At the upper end of a robot's upper arm, this part joins a tube to the elbow joint's housing. The datum is the mouth of the housing's socket; its axis is the tube's.

- Socket: 94 mm bore, 16 mm deep. Six M5 countersunk screws enter through its wall, 8 mm inside the mouth, at 30°, 90° and so on.
- Tube: aluminium, 108 mm outside, 100 mm bore. Its sawn end lies 4.5 mm outside the mouth, with 0.5 mm of scatter. It is to be bonded on.
- A 5 mm dowel crosses the bonded lap at 225°, 22 mm from the mouth, and ends flush with the tube. It sets the elbow's angle and the arm's length.
- Cables with their plugs pass through; keep 40 mm clear.
- Bending moment: up to 170 N m. The joint must come apart at the screws.
- 150 a year.

All the fits are round and share an axis, so the part is turned from hollow aluminium bar.

The socket end is 93.96 mm across, 0.04 mm under the bore, and carries the moment without rocking. It stops 0.3 mm short of the socket's floor, so only the shoulder seats. Its 11 mm wall gives the M5 screws full threads. At 170 N m the most loaded screw carries about 4 × 170 / (6 × 0.094) = 1.2 kN.

A collar, 108 mm across and 4 mm long, forms the shoulder and matches the tube's outside. The tube's end stays 0.5 mm clear of it.

The bonded end is 99.7 mm across, which leaves 0.15 mm for glue all round, and 35 mm long. The moment puts only 0.6 MPa of shear on the glue. Its wall is thinned to 4 mm to save mass, and the dowel crosses it. The 72 mm bore clears the cables.

CAD program (CadQuery, mm):

```python
"""Upper arm plug."""

import math
import cadquery as cq

SLIP = 0.04
LEAD_IN = 0.5
TUBE_BOND = 0.3  # on diameter: glued laps in raw tube
EDGE_BREAK, SPIGOT_RELIEF = 0.3, 0.3  # on cut edges that a hand meets; a spigot with a shoulder ends this far off its socket's floor


class UPPER_SOCKET:
    bore, play, depth = 94, SLIP, 16
    screw, count, rim = 5, 6, 11


class UPPER_TUBE:
    d, wall = 108, 4
    lap, collar = 35, 4
    far = UPPER_SOCKET
    pin_angle = 135


LAP_PIN = (5, 8)  # a flush dowel through each glued lap sets the link's two axes parallel and backs the glue up
LAP_GAP = 0.5  # the dowels alone set a link's length: the tube's sawn ends stand this far off the shoulders, and glue fills the gap


def outline(profile):
    """A turned profile's corners as (radius, z), with its chamfers worked in.
    A corner is (diameter, z) or (diameter, z, chamfer)."""
    points = []
    for k, (d, z, *more) in enumerate(profile):
        if more:
            for other in (profile[k - 1], profile[(k + 1) % len(profile)]):
                run = math.hypot((other[0] - d) / 2, other[1] - z)
                points.append(((d + (other[0] - d) * more[0] / run) / 2, z + (other[1] - z) * more[0] / run))
        else:
            points.append((d / 2, z))
    return points


def radial_hole(diameter, radius, depth, angle, z):
    """A cutter that runs from that radius toward the axis."""
    return (
        cq.Workplane("YZ", origin=(radius, 0, z))
        .circle(diameter / 2)
        .extrude(-depth)
        .rotate((0, 0, 0), (0, 0, 1), angle)
    )


def tube_plug_profile(t):
    s, spigot = t.far, t.d - 2 * t.wall - TUBE_BOND
    bore, end = s.bore - 2 * s.rim, SPIGOT_RELIEF - s.depth
    return [(bore, end, 1), (s.bore - s.play, end, LEAD_IN), (s.bore - s.play, 0), (t.d, 0, EDGE_BREAK), (t.d, t.collar, EDGE_BREAK), (spigot, t.collar), (spigot, t.collar + t.lap, 1),
            (spigot - 8, t.collar + t.lap, LEAD_IN), (spigot - 8, t.collar), (bore, t.collar, 1)]


t = UPPER_TUBE
s = t.far

plug = (
    cq.Workplane("XZ")
    .polyline(outline(tube_plug_profile(t)))
    .close()
    .revolve(360, (0, 0, 0), (0, 1, 0))
)

# the tapped holes of the spigot; their circle straddles the x axis
for k in range(s.count):
    plug = plug.cut(radial_hole(s.screw, s.bore / 2 + 1, s.rim + 2, (k + 0.5) * 360 / s.count, -s.depth / 2))

# the dowel hole in the glued lap; the tube stands upside down on the plug
plug = plug.cut(radial_hole(LAP_PIN[0], t.d / 2, t.d / 2, -t.pin_angle, t.collar + LAP_GAP + t.lap / 2))

result = plug
```
